A fixed, hardened 2 mm m6 pin carries two gears of a small servo, and its upper end needs a seat in the aluminium cover that can be lowered over it by hand. Measured upward from the cover's inner roof, there is a 4 mm hole 2.9 mm deep, and the pin's end reaches 2.8 mm into it. The upper gear's steel hub, 4.8 mm across, turns 0.25 mm below the roof at about 200 rpm and mustn't rub on the aluminium. At stall the pin pushes sideways with about 400 N. The place is greased; the yearly number is 15,000.

Two jobs meet here: a close seat for the pin, and a thrust face for the gear. One flanged bush, turned from brass rod, does both, since greased brass runs well against hardened steel.

The body is 4.025 mm across, a press fit in the 4 mm hole, with a 0.2 mm lead-in. Pressing closes the bore by some 0.012 mm, so it is reamed to 2.05 mm and ends with about 0.03 mm of play on the pin. The cover can then be lowered without force, and a chamfer at the mouth guides the pin in. With 2.4 mm of body, 400 N over 2 × 2.4 mm is 83 MPa at stall. The flange is 5 mm wide, to cover the hub, and 0.2 mm thick, which leaves the gear 0.05 mm of end play.

The model, in build123d:

```python
"""Centre bush."""

from build123d import *

LEAD_IN = 0.2
BUSH_D = 4
BUSH_FLANGE = (5, 0.2)
BUSH_PRESS = 0.025
CENTRE_BUSH = (2.05, 2.4)
UP = (Align.CENTER, Align.CENTER, Align.MIN)
DOWN = (Align.CENTER, Align.CENTER, Align.MAX)


def at_height(shape, z):
    return shape.edges().filter_by_position(Axis.Z, z - 0.001, z + 0.001)


def rim_of(shape, z, d, x=0):
    """The round edges of diameter d about (x, 0) at height z."""
    return [e for e in at_height(shape, z).filter_by(GeomType.CIRCLE) if abs(e.radius - d / 2) < 0.001 and abs(e.arc_center.X - x) < 0.001]


def flanged_bush(bore, length):
    with BuildPart() as bush:
        Cylinder((BUSH_D + BUSH_PRESS) / 2, length, align=UP)
        chamfer(at_height(bush, length), LEAD_IN)
        Cylinder(BUSH_FLANGE[0] / 2, BUSH_FLANGE[1], align=DOWN)
        Hole(bore / 2)
        chamfer(rim_of(bush, -BUSH_FLANGE[1], bore), LEAD_IN)
    return bush.part


result = flanged_bush(*CENTRE_BUSH)
```
